A motor drive has a cooling duct that is open at the rear. This part closes it and keeps the air among the fins. Datum: centre of the drive's rear face, x right, y up, z into the drive; sizes in mm.
- Seat: a recess 122 × 183, 2 deep, with a 10.5 square notch at each corner.
- Catches: windows 7 wide, z 3 to 6, at x ±43 in the top and bottom walls, whose inner faces are at y ±90.2.
- Side walls of the duct: inner faces at x ±59.6.
- Fin tips at z 13, from x −18 to 56 and y −66 to 54.
- Two capacitors, 30 across, end at z 20, centred at (−37.5, −22) and (−37.5, 15).
- Above y 57 a fan housing leaves only 3 over the seat, except at the catches.
- Air flows towards +y, at up to 40 °C and dusty.
- Fitted by a push from behind, without tools.
- 30,000 a year.

The fins stop 11 mm short of this plate. Left open, that gap is 75 × 11 = 825 mm² of easy path, against some 2,600 mm² between the fins. Four baffles across the plate, at y −60, −22, 15 and 50, therefore rise to z 12, 1 mm below the tips. The one at y 15 runs into a fifth, 36 wide, which rises to z 17 under the upper capacitor and leaves 3 mm.

The baffle at y 50 is not enough alone. It stands only 4 mm before the fins' downstream end, and without the other three the gap stays open beneath them for some 115 mm, with 825 of 3,425 mm², or 24% of the section. Each of the four leaves 75 × 1 = 75 mm² under the tips, or 3% of 2,675 mm². Some air still dips into the spaces between them, but they are at most 38 mm apart, and the next one sends it back among the fins.

The plate is moulded in flame-retardant PC-ABS, 2 thick to sit flush in its recess, with two long ribs, 4 high, against bending.

The catches are the awkward point. Their edge is only 1 mm above the plate, so a hook that short cannot bend by itself. I cut a slit behind each of the four hooks, about 22 long and open at the corner notch. The finger that remains at the plate's edge is about 2.8 wide, and it gives way as the barb passes. Each pair of barbs needs a slide in the mould.

The model, in CadQuery:

```python
"""Back plate."""

from math import radians, tan
import cadquery as cq

WIDTH, HEIGHT = 123, 184  # of the housing at z = 78; the draft adds to both
REBATE, CORNER_R, REBATE_R = 10.5, 3.5, 4  # corner rebates let a screwdriver reach the drive's mounting screws
WALL, RIB, DRAFT = 2.5, 1.6, 0.5
SLOPE = tan(radians(DRAFT))
SKIN = 1.15
LIP = 1.2
PLAY = 0.2
BARB = 0.75
NOSE = 3
LEAD_IN = 1.5
SLACK = 0.2
HOOK_PLAY = WALL - SKIN - LIP
BASE_Z = 78
BACK_T = 2
PARTITION_Z = 68
BAFFLE_Y, BACK_RIB_L, BACK_RIBS = 50, 125, (-30, 30)
BAFFLES = (-60, -22, 15, BAFFLE_Y)  # one alone leaves the gap under the fins open along most of their length
BACK_HOOK_X, BACK_HOOK_W, BACK_CATCH_Z, BACK_FINGER = 43, 7, 3, 15
SLIT = 1.6
MODULE_H = 12
SINK_BASE = 7
FIN_H = 48
CAP_D = 30
CAP_L = 60
CAPS = [(-37.5, -22), (-37.5, 15)]
POWER_Z = PARTITION_Z + MODULE_H


def skin(z):
    """Inset of the housing's drafted outer face at depth z."""
    return -abs(z - BASE_Z) * SLOPE


def outline(inset):
    """Section of the housing: a rectangle with a rebate at each corner."""
    w, h = WIDTH - 2 * inset, HEIGHT - 2 * inset
    return (
        cq.Sketch()
        .rect(w, h - 2 * REBATE)
        .rect(w - 2 * REBATE, h)
        .clean()
        .reset()
        .vertices("not (>X or <X or >Y or <Y)")
        .fillet(REBATE_R + inset)
        .reset()
        .vertices(">X or <X or >Y or <Y")
        .fillet(CORNER_R - inset)
        .reset()
    )


def hook(reach, width, thick=LIP, barb=BARB):
    """Snap hook: an arm along z behind x = 0, whose barb catches an edge at z = reach."""
    root = reach + SLACK
    tip, half = reach + NOSE, width / 2
    arm = cq.Workplane().center(-thick / 2, 0).rect(thick, width).extrude(tip, taper=DRAFT)
    catch = (
        cq.Workplane("XZ")
        .polyline([(-0.4, root), (barb, root), (barb, tip), (-0.4, tip)])
        .close()
        .extrude(half - 0.3, both=True)
    )
    # A ramp and two chamfers lead it in
    ramp = (
        cq.Workplane("XZ")
        .polyline([(barb, root + 0.5), (barb, tip), (-0.45, tip)])
        .close()
        .extrude(width, both=True)
    )
    chamfers = (
        cq.Workplane("YZ")
        .pushPoints([(-half, tip), (half, tip)])
        .polygon(4, 2 * LEAD_IN)
        .extrude(thick + barb, both=True)
    )
    return arm.union(catch).cut(ramp).cut(chamfers)


plate = (
    cq.Workplane(origin=(0, 0, BACK_T))
    .placeSketch(outline(skin(BACK_T) + SKIN + PLAY))
    .extrude(-BACK_T, taper=DRAFT)
)

# Stiffeners, and baffles that send the air through the fins
plate = (
    plate.pushPoints([(x, BAFFLE_Y - BACK_RIB_L / 2) for x in BACK_RIBS])
    .rect(RIB, BACK_RIB_L)
    .extrude(2 * BACK_T, taper=DRAFT)
    .pushPoints([(0, y) for y in BAFFLES])
    .rect(WIDTH - 3 * WALL, RIB)
    .extrude(PARTITION_Z - SINK_BASE - FIN_H - 1 - BACK_T, taper=DRAFT)
    .pushPoints([CAPS[1]])
    .rect(CAP_D + 6, RIB)
    .extrude(POWER_Z - CAP_L - 3 - BACK_T, taper=DRAFT)
)

back_hook = hook(BACK_CATCH_Z - BACK_T, BACK_HOOK_W)
hook_y = HEIGHT / 2 - skin(BACK_T) - WALL - HOOK_PLAY
for end in (1, -1):
    turned = back_hook.rotate((0, 0, 0), (0, 0, 1), end * 90)
    for x in (-BACK_HOOK_X, BACK_HOOK_X):
        plate = plate.union(turned.translate((x, end * hook_y, BACK_T)))

# A slit behind each hook leaves it on a springy finger
slits = (
    cq.Workplane()
    .rarray(2 * BACK_HOOK_X, HEIGHT - 8.6, 2, 2)
    .rect(2 * BACK_FINGER, SLIT)
    .extrude(BACK_T)
    .edges("|Z")
    .fillet(0.7)
)

result = plate.cut(slits)
```
